One bottom plate a year for a combat robot's hull, which carries everything inside. Positions are x aft, y to the right from below the axle's middle, in mm. The front wall stands at x −110 with its foot on the plate (−97, ±72/±172). Side walls have inner faces at y ±201 and end at x 212; 45° quarters lead to the rear wall's inner face, x 308. They join 13 above the underside: sides x 105/165 and rear y ±38 by M5 screws from outside into threads in the plate, rear y ±68/±84 by 4 mm rivets, like the front wall's foot. The screws at ±38 also hold the wedge's bracket.

4 mm fixings: spines (−45/25/90/155, ±37). M5: motor plates (±72, ±146), fuse units (193/233, 98/126), junction block (155/195, 160), and, into threads in the plate, strap (175.5, 0), clips (−70, 88.5), (105, 149.5). 4.2 mm tapping screws: guards (−66/6, ±58), (−82/22, ±128), rails (219/263, ±58). M3: boards, 75 x 53 about (102, ±100), (207, −116). M8: skid (291, 0). Grommets 11: (4, ±86).

Gears, 111 across, turn 34 above the underside at y ±171 to ±179; motor plates pass down at y ±141 to ±151, x −56 to −4. Motors below (−30, ±86) need air. Each wheel brings 260 N.

The plate must join four walls and hold some sixty fixings, and only one is made, so I laser-cut it from 2 mm 5052 and fold it; this alloy bends without cracking. It weighs about 0.75 kg.

The front edge stays flat, because the front wall's own foot lies on it. The sides and rear get upturned flanges 22 mm high, which put metal behind the walls' screws and rivets. The side flanges run only from x 90 to 180, behind the drives, with a 3 mm relief at the front end of each so that the bend does not tear.

Each drive needs a notch from x −62 to 50, reaching in to y 139. At the plate's top face the gear reaches 45 mm either side of the axle, which leaves nearly 5 mm behind it, and the motor plate passes down through the same notch. A round-cornered opening of 48 x 80 mm over each motor lets its heat out.

Holes are 6.4 mm where an M5 clinch nut is pressed in, and plain clearance elsewhere.

The model, in FreeCAD:

```python
"""Floor, the way up that it is fitted; z is 0 at the axle, 34 above the underside."""

import FreeCAD as App
import Part
from FreeCAD import Vector
from math import sqrt

LEFT, RIGHT = -1, 1
SIDES = (LEFT, RIGHT)
UP = Vector(0, 0, 1)
AFT = Vector(1, 0, 0)
ACROSS = Vector(0, 1, 0)
CLEAR = {3: 3.4, 4: 4.5, 5: 5.5, 6: 6.6, 8: 9}
RIVET_HOLE = 4.1
CLINCH_HOLE = 6.4
GROMMET_D = 11
GROMMET_PLAY = 0.2
SHEET = 2
BEND = 2 * SHEET  # outside radius
FLANGE = 22
FLANGE_HOLE = 13  # from the outside of the bend
FLOOR_Z = -34
FRONT_X, CORNER_X, REAR_X = -110, 212, 310
HALF_W = 203
INSIDE_Y = HALF_W - SHEET
REAR_Y = INSIDE_Y - (REAR_X - CORNER_X)
SIDE_FLANGE_X = (90, 180)
DRIVE_NOTCH_X = (-62, 50)
AIR_WAY, AIR_WAY_Y = (48, 80, 10), 86  # over each motor
SPINE_Y = 24
MOTOR_X = -30
PLATE_T = 10
MOTOR_PLATE_Y = 141
FOOT_X = 72
GUARD_LUGS = [(s * x, y) for x, y in ((36, 58), (52, 128)) for s in SIDES]
BRACKET_SCREW_Y, BRACKET_SCREW_Z = 38, FLOOR_Z + FLANGE_HOLE  # the lower pair also takes the floor's flange
SKID_X = 291
BATTERY_L = 90
BATTERY_W = 101
PAD_T = 9
PAD_SQUEEZE = 1.5
RAIL_W = 14
RAIL_H = 22
RAIL_SCREW_AT = 22
RAIL_Y = BATTERY_W / 2 + 0.5
BATTERY_X = REAR_X - SHEET - RAIL_H - BATTERY_L / 2
STRAP_X = BATTERY_X - BATTERY_L / 2 - PAD_T + PAD_SQUEEZE
BOARD_HOLES = [(a * 37.5, b * 26.5) for a in SIDES for b in SIDES]
BOARDS = ((102, -100), (102, 100), (207, -116))  # left wheel, right wheel, jaws
FUSE_AT, FUSE_STUDS = (213, 98), 20
BREAKER_AT = (213, 126)
BLOCK_AT = (175, 160)
MOTOR_LEAD_AT = (4, 86)
LAMP_CLIP = 5
CLIP_SCREW_AT = {LAMP_CLIP: 11.5}
LAMP_RUN = ((-70, 100), (105, 138))  # where the clips hold the leads


def under(x, y):
    return Vector(x, y, FLOOR_Z)


WALL_TO_FLOOR = [(x, FLOOR_Z + FLANGE_HOLE) for x in (SIDE_FLANGE_X[0] + 15, SIDE_FLANGE_X[1] - 15)]
FLOOR_SCREWS = [Vector(x, s * HALF_W, z) for s in SIDES for x, z in WALL_TO_FLOOR]
BRACKET_LOW = [Vector(REAR_X, s * BRACKET_SCREW_Y, BRACKET_SCREW_Z) for s in SIDES]
STRAP_SCREWS = [under(STRAP_X - FLANGE_HOLE, 0)]
FRONT_RIVETS = [under(FRONT_X + FLANGE_HOLE, s * y) for s in SIDES for y in (72, 172)]
SPINE_RIVETS = [under(x, s * (SPINE_Y + FLANGE_HOLE)) for s in SIDES for x in (-45, 25, 90, 155)]
RAIL_SCREWS = [under(BATTERY_X + k * RAIL_SCREW_AT, s * (RAIL_Y + RAIL_W / 2)) for s in SIDES for k in SIDES]
REAR_RIVETS = [Vector(REAR_X, y, FLOOR_Z + FLANGE_HOLE) for y in (-84, -68, 68, 84)]
FOOT_SCREWS = [under(k * FOOT_X, s * (MOTOR_PLATE_Y + PLATE_T / 2)) for s in SIDES for k in SIDES]
GUARD_SCREWS = [under(MOTOR_X + x, s * y) for s in SIDES for x, y in GUARD_LUGS]
UNIT_SCREWS = [under(x + s * FUSE_STUDS, y) for x, y in (FUSE_AT, BREAKER_AT, BLOCK_AT) for s in SIDES]
CLIP_SCREWS = [under(x, y + s * CLIP_SCREW_AT[LAMP_CLIP]) for (x, y), s in zip(LAMP_RUN, SIDES)]
MOUNT_SCREWS = [under(x + dx, y + dy) for x, y in BOARDS for dx, dy in BOARD_HOLES]
FLOOR_GROMMETS = [under(MOTOR_LEAD_AT[0], s * MOTOR_LEAD_AT[1]) for s in SIDES]


def pierce(points, d, direction=UP, depth=3 * SHEET):
    """Holes through the sheet under each fastener."""
    return [Part.makeCylinder(d / 2, 2 * depth, p - direction * depth, direction) for p in points]


def flange(start, end):
    """A bend with a plain flange on it, up from the edge start-end of the floor; it leaves to the left of that edge."""
    out = UP.cross(end - start).normalize()

    def point(u, v):
        return start + out * u + UP * v

    def bend(r):
        return Part.Arc(point(0, BEND - r), point(r / sqrt(2), BEND - r / sqrt(2)), point(r, BEND)).toShape()

    inside = BEND - SHEET
    wall = Part.makePolygon([point(BEND, BEND), point(BEND, FLANGE), point(inside, FLANGE), point(inside, BEND)])
    foot = Part.makePolygon([point(0, SHEET), point(0, 0)])
    profile = Part.Wire([bend(BEND), *wall.Edges, bend(inside), *foot.Edges])
    return Part.Face(profile).extrude(end - start)


def both_sides(half):
    """An outline from its right half."""
    return [*half, *[(x, -y) for x, y in reversed(half)]]


def air_way(x, y):
    length, width, radius = AIR_WAY
    height = 3 * SHEET
    box = Part.makeBox(length, width, height, Vector(x - length / 2, y - width / 2, FLOOR_Z - SHEET))
    return box.makeFillet(radius, [e for e in box.Edges if e.BoundBox.ZLength > height / 2])


flat_y, flat_x = INSIDE_Y - BEND, REAR_X - SHEET - BEND
(notch_a, notch_b), (flange_a, flange_b) = DRIVE_NOTCH_X, SIDE_FLANGE_X
edge_y, notch_y, rear_y, relief = INSIDE_Y - 0.5, MOTOR_PLATE_Y - 2, REAR_Y - 10, 3

outline = [under(x, y) for x, y in both_sides([
    (FRONT_X, edge_y), (notch_a, edge_y), (notch_a, notch_y), (notch_b, notch_y), (notch_b, edge_y),
    (flange_a - relief, edge_y), (flange_a - relief, flat_y - 1), (flange_a, flat_y - 1), (flange_a, flat_y),
    (CORNER_X, flat_y), (flat_x, flat_y - flat_x + CORNER_X)])]
floor = Part.Face(Part.makePolygon(outline + outline[:1])).extrude(UP * SHEET)
floor = floor.multiFuse([
    flange(under(flange_a, flat_y), under(flange_b, flat_y)),
    flange(under(flange_b, -flat_y), under(flange_a, -flat_y)),
    flange(under(flat_x, rear_y), under(flat_x, -rear_y)),
]).removeSplitter()

holes = [air_way(MOTOR_X, s * AIR_WAY_Y) for s in SIDES]
holes += pierce(FRONT_RIVETS + SPINE_RIVETS, RIVET_HOLE) + pierce(REAR_RIVETS, RIVET_HOLE, AFT)
holes += pierce(FLOOR_SCREWS, CLINCH_HOLE, ACROSS) + pierce(STRAP_SCREWS + CLIP_SCREWS, CLINCH_HOLE) + pierce(BRACKET_LOW, CLINCH_HOLE, AFT)
holes += pierce(FOOT_SCREWS + UNIT_SCREWS, CLEAR[5])
holes += pierce(GUARD_SCREWS + RAIL_SCREWS, CLEAR[4]) + pierce(MOUNT_SCREWS, CLEAR[3])
holes += pierce([under(SKID_X, 0)], CLEAR[8]) + pierce(FLOOR_GROMMETS, GROMMET_D + GROMMET_PLAY)

result = floor.cut(holes)
Part.show(result)
```
